Two of these hold a sliding blade up against a plate in a cable tie gun, so we need 40,000 a year. The plate is 1.8 mm thick, with 3 mm holes 9 mm apart. The blade under it is 1.4 mm thick and slides 5 mm along a slot 4 mm wide, which both fasteners share. The blade has to run freely in grease after they are fixed for good. When it cuts, it is pushed from below its own plane, which levers it off the plate with up to about 65 N at the rear fastener. The tool gets damp.

Free running after a permanent fixing calls for a shoulder: the setting force must end on the plate and not on the blade. So this is a cold-headed rivet in C10C, zinc plated, with a 3.8 mm shank 1.6 mm long. It seats under the plate and leaves the 1.4 mm blade 0.2 mm of play, and 0.2 mm across the slot.

The head is 7.5 mm wide, so it overlaps the slot by about 1.75 mm a side to hold the blade up, and two heads still clear each other by 1.5 mm.

A 2.9 mm tail goes through the plate. Its end is hollow, so it rolls over to about 4 mm without swelling the shank, and stands only 0.65 mm above the plate.

CAD program (FreeCAD, mm):

```python
"""Guide rivet."""

import math

import FreeCAD as App
import Part
from FreeCAD import Vector

PIN_PLAY = 0.2
PIN_STEP = 1  # the hole in which a rivet's tail is set is so much smaller
PLATE_T = 1.8
BLADE_T = 1.5
BLADE_PLAY, BLADE_GROUND = 0.2, 0.1  # its flat side is ground, and runs on the nose plate
GUIDE_SLOT = 4
GUIDE_RIVET = (GUIDE_SLOT, BLADE_T - BLADE_GROUND + BLADE_PLAY, PLATE_T, 7.5, 1.2, 0.1)
TAIL_PLAY, TAIL_BORE, CLINCH = 0.1, 0.7, 1.4  # the hollow and the rolled end, in diameters of the tail


def lines(*points):
    """Edges through (x, z) points."""
    return Part.makePolygon([Vector(x, 0, z) for x, z in points]).Edges


def quarter(x, z, radius, start):
    """Quarter circle about (x, z), from the start angle towards +z from +x."""
    angles = [math.radians(start + a) for a in (0, 45, 90)]
    points = [Vector(x + radius * math.cos(a), 0, z + radius * math.sin(a)) for a in angles]
    return [Part.Arc(*points).toShape()]


def rivet_body(hole, length, across, high, dish):
    """Dished head and shank; the shoulder seats on z = 0, so that setting the tail can't pinch the joint."""
    shank, top, rim = (hole - PIN_PLAY) / 2, -length - high, 0.28 * across
    crown, edge = 0.6 * high, 0.2
    return (
        lines((0, top + dish), (rim, top + dish), (rim + dish, top), (across / 2 - crown, top))
        + quarter(across / 2 - crown, top + crown, crown, -90)
        + lines((across / 2, top + crown), (across / 2, -length - edge))
        + quarter(across / 2 - edge, -length - edge, edge, 0)
        + lines((across / 2 - edge, -length), (shank, -length), (shank, 0))
    )


def make_rivet(hole, length, sheet, *head):
    """A shoulder rivet whose hollow tail is rolled over."""
    shank = (hole - PIN_PLAY) / 2
    tail = (hole - PIN_STEP - TAIL_PLAY) / 2
    bore, roll = TAIL_BORE * tail, 1.5 * (1 - TAIL_BORE) * tail
    end, curl = sheet + roll, 0.7 * roll
    clinch = CLINCH * tail
    profile = (
        rivet_body(hole, length, *head)
        + lines((shank, 0), (tail, 0), (tail, sheet), (clinch, sheet), (clinch, end - curl))
        + quarter(clinch - curl, end - curl, curl, 0)
        + lines((clinch - curl, end), (bore + curl, end))
        + quarter(bore + curl, end - curl, curl, 90)
        + lines((bore, end - curl), (bore, sheet), (0, sheet - bore / 3), (0, -length - head[1] + head[2]))
    )
    return Part.Face(Part.Wire(profile)).revolve(Vector(0, 0, 0), Vector(0, 0, 1), 360)


result = make_rivet(*GUIDE_RIVET)
Part.show(result)
```
